A robot's head is an egg 164 mm wide and 203 mm high, made of three pieces, and this one forms the crown's rear, the sides and the chin and holds the other two together. From the head's middle, a glued visor takes the face from 15 mm ahead, down to a chin line 66 mm below; a neck piece takes the back, its edge climbing from 69 mm below at the jaw to 10 mm above behind, with two screw posts 50 mm out and 16 mm down that end 5 mm ahead of the middle. A bracket with a 75 g depth camera needs a flat upright face inside, with screws 45 mm apart and 4 mm up, and the head must stand knocks, rain and 30 builds a year without tooling.

With the face and the back both open, only an arch and a chin are left, and that would flex. A bar across the inside cures it: 8 mm thick and 40 mm high, running from one side wall to the other.

The same bar does the joining. The neck piece's posts stop at its rear face, where two 2.3 mm holes take self-tapping screws. Two 3.4 mm holes let screws through into the camera's bracket, which stands on the front face. So the camera sits on the stiffest part, and no screw shows from the front.

The wall is 3 mm. Toward the neck piece the shell keeps a seam of 0.3 to 0.4 mm all round, since that joint is opened for service. The visor is glued and meets the shell without a gap.

Under the chin the neck piece's edge lies in the plane of the bar's rear face, where the posts also seat. If the shell's edge met it there, paint or a print's error would hold the posts off the bar, so the chin is cut back by 0.3 mm at the jaw and 0.4 mm at its lowest point, and the bar's face isn't. Left open, the seam would let rain in on the camera: it gets a bead of silicone sealant all round when the head is closed, which is cut for service. A dab of the same closes the mouth of each post's screw well, which opens behind.

Bar, arch and chin form one closed shape that a simple mould couldn't release. Printing it in PA12 powder needs neither mould nor glue joints. It is sanded and painted white.

The model, in build123d:

```python
"""Head shell."""

import math
from functools import cache
from build123d import *

TAPPING_PILOT = 2.3
TAPPING_CLEAR = 3.4
SEAM = 0.3  # between shells; toward the neck piece it is filled with silicone
SHELL = 3
SHELL_POST = 12
HEAD = ((-100, 24, -30, 34, 2), (-94, 44, -52, 58, 2.1), (-78, 62, -74, 80, 2.2), (-50, 76, -92, 94, 2.3), (-10, 82, -101, 100, 2.3), (30, 82, -100, 98, 2.3), (62, 75, -88, 86, 2.3), (86, 57, -66, 66, 2.2), (98, 36, -42, 42, 2.1), (103, 12, -14, 14, 2))
VISOR_FROM, VISOR_CHIN = 15, -66
NAPE_EDGE = ((68, 0, -69), (68, 25, -66), (68, 47, -56), (68, 61, -36), (62, 77, -14), (46, 93, 3), (22, 104, 10))  # from the jaw up: from the middle, behind the head's bar, height
HEAD_BAR, HEAD_SCREWS, CAMERA_SCREWS = (5, 13, -26, 14), (50, -16), 45  # bar: from and to in y and z
BRACKET_SCREWS = 4
TOP = (Align.CENTER, Align.CENTER, Align.MAX)


def polar(radius, angle):
    return radius * math.cos(math.radians(angle)), radius * math.sin(math.radians(angle))


def outline(corners, plane=Plane.XY):
    """A sketch through corners (u, v). A third number rounds that corner, or chamfers it if it is negative."""
    if sum(a[0] * b[1] - a[1] * b[0] for a, b in zip(corners, [*corners[1:], corners[0]])) < 0:
        corners = corners[::-1]
    with BuildSketch(plane) as sketch:
        Polygon(*[c[:2] for c in corners], align=None)
        for u, v, size in (c for c in corners if len(c) == 3):
            corner = sketch.vertices().sort_by_distance((u, v))[0]
            fillet(corner, size) if size > 0 else chamfer(corner, -size)
    return sketch.sketch


def seat(at, out):
    """Where a hole starts or a screw's head bears; out points away from the face."""
    return Plane(at, z_dir=out).location


def sunk(seats, by):
    return [s * Pos(0, 0, -by) for s in seats]


def bore(seats, diameter, depth, above=0):
    with Locations(*sunk(seats, -above)):
        Cylinder(diameter / 2, depth + above, align=TOP, mode=Mode.SUBTRACT)


def even(rows, count):
    """Rows at even steps, on curves that pass through the given ones and never overshoot them."""
    steps = [math.hypot(b[0] - a[0], max(abs(v - u) for u, v in zip(a[1:4], b[1:4])) / 2) for a, b in zip(rows, rows[1:])]
    rates = [[(v - u) / h for u, v in zip(a, b)] for a, b, h in zip(rows, rows[1:], steps)]
    slopes = [rates[0], *([2 * p * q / (p + q) if p * q > 0 else 0 for p, q in zip(a, b)] for a, b in zip(rates, rates[1:])), rates[-1]]
    out = []
    for i in range(count):
        s, k = i * sum(steps) / (count - 1), 0
        while k < len(steps) - 1 and s > steps[k]:
            s, k = s - steps[k], k + 1
        t, h = s / steps[k], steps[k]
        out.append([(1 + 2 * t) * (1 - t) ** 2 * a + t * (1 - t) ** 2 * h * p + t * t * (3 - 2 * t) * b + t * t * (t - 1) * h * q for a, b, p, q in zip(rows[k], rows[k + 1], slopes[k], slopes[k + 1])])
    return out


def oval(z, half, y0, y1, full):
    ways = [polar(1, -90 + 15 * k) for k in range(24)]
    points = [Vector(half * c / (r := (abs(c) ** full + abs(s) ** full) ** (1 / full)), (y0 + y1) / 2 + (y1 - y0) / 2 * s / r, z) for c, s in ways]
    return Wire([Edge.make_spline(points, periodic=True, parameters=list(range(25)))])


def lofted(rows, count=22):
    return Solid.make_loft([oval(*row) for row in even(rows, count)])


SIDES = (1, -1)


def rod(place, diameter, length):
    return Solid.make_cylinder(diameter / 2, length, Plane(place))


def head_seats(y):
    return [seat((s * HEAD_SCREWS[0], y, HEAD_SCREWS[1]), (0, -1, 0)) for s in SIDES]


def camera_seats(y, z=0):
    return [seat((s * CAMERA_SCREWS / 2, y, z), (0, -1, 0)) for s in SIDES]


@cache
def head_skin(wall=0):
    rows = [(z - wall * z / 100, half - wall * half / 81, back - wall * back / 101, face - wall * face / 100, full) for z, half, back, face, full in HEAD]
    return lofted(rows, 36)


@cache
def head_shell():
    y0, y1, z0, z1 = HEAD_BAR
    bar = Solid.make_box(200, y1 - y0, z1 - z0, Plane((-100, y0, z0)))
    return head_skin().cut(head_skin(SHELL).cut(bar, *(rod(s, SHELL_POST, 120) for s in head_seats(y0))))


def nape_zone(grown=0):
    """It spreads from the head's middle, so that the seam runs square through the wall; the two posts belong to it. Grown, it also cuts the chin back, but not the bar."""
    middle, outward = Vector(0, HEAD_BAR[0], 0), Vector(0, -1, -1).normalized()
    rays = [Vector(s * (x + grown), -behind if behind else grown, z + grown) for s in SIDES for x, behind, z in NAPE_EDGE[::s]]
    edges = [Edge.make_spline([middle + ray * (reach / ray.dot(outward)) for ray in rays]) for reach in (20, 130)]
    funnel = Solid.make_loft([Wire([edge, Edge.make_line(edge @ 1, edge @ 0)]) for edge in edges], ruled=True)
    return funnel.fuse(*(rod(s, SHELL_POST + 2, 100) for s in head_seats(HEAD_BAR[0])))


def visor_zone():
    return Solid.extrude(outline([(VISOR_FROM, 130), (VISOR_FROM, -10, 70), (VISOR_FROM + 40, VISOR_CHIN, 30), (130, VISOR_CHIN), (130, 130)], Plane.YZ.offset(-100)).face(), (200, 0, 0))


with BuildPart() as p:
    add(head_shell())
    add([nape_zone(SEAM), visor_zone()], mode=Mode.SUBTRACT)
    bore(head_seats(HEAD_BAR[0]), TAPPING_PILOT, HEAD_BAR[1] - HEAD_BAR[0])
    bore(camera_seats(HEAD_BAR[0], BRACKET_SCREWS), TAPPING_CLEAR, HEAD_BAR[1] - HEAD_BAR[0])

result = p.part
```
